- Closes the side of an operator's console on a benchtop machine and hides the cut edge of its sheet.
- Datum: x forward from the front end of the machine's base side, z up from the console's underside.
- Console sheet, outer face: (48, 0), (48, 48), (68, 58), (68, 83.3), (20, 111), with rounded bends. Behind the sheet lies the end of a 10 mm front plate, x 0 to 10.
- M3 threads available: (21, 104.5), (62, 72.5) and (42, 6) in the console; (5, 25) and (5, 85) in the front plate.
- The base side's outer face lies 1.5 mm further out than these faces. The cover may stand at most 0.5 mm proud of it.
- Loads: knocks by hand. Mains wiring lies behind it, so it comes off only with a tool.
- One for each end of the console: 600 a year.

This is a flat cover, so I cut it by laser from sheet and do no folding. Steel DC01 at 1.5 mm ends level with the base side and resists a knock.

I let the outline follow the outer face of the console, not the inner one. The cover then hides the sheet's raw edge and needs no close fit inside the bends. At the rear it runs on over the end of the front plate and stops 0.3 mm short of the base side, which leaves room for the paint.

Five plain 3.4 mm holes match the threads. Three hold it to the console, and two tie it to the front plate, so the joint between them is covered as well. There are no countersinks and no bends, so the same blank turned over fits the other end. It is tumbled to take off the laser's burr and then powder-coated. Coated all over, it would have no sure path to earth, and mains wiring lies behind it. So a 7 mm circle round each of the two front plate holes is masked, on both faces so that the blank still fits either end, and a toothed washer, 6 mm across, goes under the head of each of these two screws. They join the cover to the front plate, which is earthed. That plate is anodised, and the film insulates too, so I ask its designer to tap these two M3 threads at each end after anodising.

The model, in CadQuery:

```python
"""Console end, drawn flat: x is the brief's x, y is the brief's z, and z runs through the sheet.

The places below count x from the machine's rear and z from the bench; ORIGIN shifts them to the brief's datum.
"""

import math
import cadquery as cq

CLEAR = {3: 3.4, 4: 4.5, 5: 5.5, 6: 6.6, 8: 9}
PLATE = 10
SIDE_L = 500
SIDE_END = PLATE + SIDE_L
DECK_Z = 135
DECK_T = 2
SLOPE_X, SLOPE_ANGLE, NOSE_X, APRON_X, APRON_Z = 530, 30, 578, 558, 24
NOSE_R = 6
# Corners (x, z, radius) of the console's outer face
CONSOLE = [
    (SLOPE_X, DECK_Z, NOSE_R + DECK_T),
    (NOSE_X, DECK_Z - (NOSE_X - SLOPE_X) * math.tan(math.radians(SLOPE_ANGLE)), NOSE_R + DECK_T),
    (NOSE_X, 82, NOSE_R + DECK_T),
    (APRON_X, 72, NOSE_R),
    (APRON_X, APRON_Z, 2 * DECK_T),
]
CHEEK_T = 1.5
RIB_SCREWS = [(531, 128.5), (572, 96.5), (552, 30)]
CHEEK_SCREWS = [(SIDE_END + PLATE / 2, z) for z in (49, 109)]  # they earth the cover: a circle of 7 round each is masked on both faces

ORIGIN = (-SIDE_END, -APRON_Z, 0)

corners = [(SIDE_END + 0.3, DECK_Z), *[c[:2] for c in CONSOLE], (SIDE_END + 0.3, APRON_Z)]
end = cq.Workplane("XY", origin=ORIGIN).polyline(corners).close().extrude(CHEEK_T)

for x, z, r in CONSOLE:
    corner = (x - SIDE_END, z - APRON_Z, CHEEK_T / 2)
    end = end.edges("|Z").edges(cq.selectors.NearestToPointSelector(corner)).fillet(r)

end = (
    end.faces(">Z")
    .workplane(origin=ORIGIN)
    .pushPoints(RIB_SCREWS + CHEEK_SCREWS)
    .hole(CLEAR[3])
)

result = end
```
